Inside a racing quadcopter, a shelf sits between the power board and the flight controller. It holds a small radio receiver and its leads.

Datum: the centre of the board stack, x right, y forward.

- Nylon posts, 5.5 mm across flats with M3 studs, clamp the shelf from both sides on a 30.5 mm square.
- The boards of the stack are 36 mm square. The shelf should cover that area.
- Body standoffs limit it to between y = −33 and y = 30 mm.
- The receiver weighs about 10 g and is held by a 15 mm wide strap running across the aircraft. Flight loads reach 6 g.
- Leads are fixed with 2.5 mm cable ties near the middle.
- Volume: 5,000 a year.

The load is tiny: 10 g at 6 g is 0.6 N. Thickness therefore follows handling and mass, and 1.5 mm carbon-reinforced phenolic sheet is enough. It is drilled and routed flat.

A 38 mm square covers a 36 mm board with 1 mm over on each side. It also leaves 2.15 mm of material outside the 3.2 mm post holes. The corners have a 3.5 mm radius.

Two 16 x 3 mm slots at x = ±12.5 mm take the 15 mm strap and leave a 22 mm wide seat between them. Four 3.5 x 1.6 mm slots near the middle take the cable ties.

Two triangular windows, fore and aft of the centre, remove weight. They stay about 2.6 mm from the tie slots.

The part in OpenSCAD (millimetres):

```openscad
// Stack plate.

$fn = 96;

THIN_T = 1.5;
M3_HOLE = 3.2;
STACK = 30.5; // standard flight controller pattern
STACK_PLATE = 38;
STACK_PLATE_R = 3.5;
STACK_WINDOW = [[0, 1.5], [11, 12.5], [-11, 12.5]];
STACK_WINDOW_R = 1.2;
STACK_STRAP_SLOT = [16, 3];
STACK_STRAP_X = 12.5;
STACK_TIE_SLOT = [3.5, 1.6];
STACK_TIE_AT = [7.5, 3.3];

module four(x, y) {
    for (sx = [-1, 1], sy = [-1, 1])
        translate([sx * x, sy * y]) children();
}

module pair(x, y) {
    for (sx = [-1, 1])
        translate([sx * x, y]) children();
}

// Rounds the outer corners of a 2D shape.
module rounded(r) {
    offset(r = r) offset(delta = -r) children();
}

// A slot along y, size = [overall length, width].
module slot(size) {
    hull()
        for (s = [-1, 1])
            translate([0, s * (size[0] - size[1]) / 2]) circle(d = size[1]);
}

module window() {
    rounded(STACK_WINDOW_R) polygon(STACK_WINDOW);
}

linear_extrude(THIN_T)
    difference() {
        rounded(STACK_PLATE_R) square(STACK_PLATE, center = true);

        window();
        mirror([0, 1]) window();
        pair(STACK_STRAP_X, 0) slot(STACK_STRAP_SLOT);
        four(STACK_TIE_AT[0], STACK_TIE_AT[1]) slot(STACK_TIE_SLOT);
        four(STACK / 2, STACK / 2) circle(d = M3_HOLE);
    }
```
